At the end of a robot's shoulder travel, a steel pin runs along a curved groove toward the groove's closed end. A buffer in that end has to stop it.

- Groove: 20 mm wide, 10 mm deep, on a 64 mm radius, with a half-round end.
- Pin: Ø14. It must be met when its axis is 25 mm from the centre of the half-round end.
- The drive at peak torque, with gravity, presses with 8.0 kN. This may happen often and must leave no mark.
- A full-speed crash brings 107 J. The pin may then travel 4.7 mm further, and no more, before the robot's links collide. The buffer may be spoilt.
- A cheek slides past the open side of the groove, 2.5 mm from its mouth, so nothing may stand out of it.
- Each robot has one at either end of the groove: 3,000 a year.

Rubber is the usual buffer, but 8 kN in a groove this small is far beyond it. The crash needs 107 J / 4.7 mm = 23 kN on average, so I let soft metal crush. 5052-H32 is ductile and yields at about 190 MPa.

The stem is 9 mm wide and 9.5 mm thick, or 85 mm². The drive's 8 kN gives 94 MPa, half of yield. Crushing starts near 16 kN and the force rises as the stem thickens. Whether it averages 23 kN, a crash trial must show.

The stem needs room to swell, and has at least 4 mm on each side of it in the groove. Its foot fills the half-round end with 0.04 mm of play, so the load goes into the casting over a broad curve, and it is bonded there. The stem's tip is hollowed to the pin's 7 mm radius, so the pin doesn't start on an edge. At 9.5 mm thick it stays 0.5 mm below the groove's mouth until a crash. Crushed by 4.7 mm of its 20 mm length, the stem also thickens by a seventh or more, to about 11 mm. It then stands about 1 mm out of the groove. That still clears the cheek, but it misses the need that nothing stand out. So the stem must be milled down to 8 mm on its open side, and be 10.7 mm wide to keep its 85 mm². A seventh thicker, it is then 9.1 mm, and even a fifth thicker 9.6 mm, within the groove's 10 mm; the crash trial must confirm this too. It still has 3 mm on each side to swell into. The foot stays 9.5 mm thick, so that it presses no harder on the casting. As drawn, the shape is one flat outline, milled from plate; the thinner stem adds one cut.

The part in CadQuery (millimetres):

```python
"""J2 stop buffer."""

import math
import cadquery as cq

PLAY = 0.04  # between the foot and the groove's round end, on each side


class Stop:
    """Where a stop pin stands in a left cheek, about the joint's axis; its groove's width; and the stem of the buffer in each end of that groove."""

    def __init__(self, radius, angle, groove, stem, length):
        self.radius = radius
        self.angle = angle
        self.groove = groove
        self.stem = stem
        self.length = length


J2_STOP = Stop(64, 180, 20, 9, 25)
BUFFER_T = 9.5
PIN_D = 14


def buffer_outline(stop):
    """A foot that fills the groove's round end, and a stem along x, with room to swell, whose end is hollowed to the pin."""
    foot_r = (stop.groove - 2 * PLAY) / 2
    foot_x = -stop.groove / 10
    foot_y = math.sqrt(foot_r**2 - foot_x**2)
    stem_y = stop.stem / 2
    tip_x = stop.length - math.sqrt((PIN_D / 2)**2 - stem_y**2)
    fillet = 3.5
    return (
        cq.Workplane("XY")
        .moveTo(foot_x, -foot_y)
        .threePointArc((-foot_r, 0), (foot_x, foot_y))
        .lineTo(foot_x, stem_y + fillet)
        .tangentArcPoint((foot_x + fillet, stem_y), relative=False)
        .lineTo(tip_x, stem_y)
        .threePointArc((stop.length - PIN_D / 2, 0), (tip_x, -stem_y))
        .lineTo(foot_x + fillet, -stem_y)
        .tangentArcPoint((foot_x, -stem_y - fillet), relative=False)
        .close()
    )


stop = J2_STOP

result = buffer_outline(stop).extrude(BUFFER_T)
```
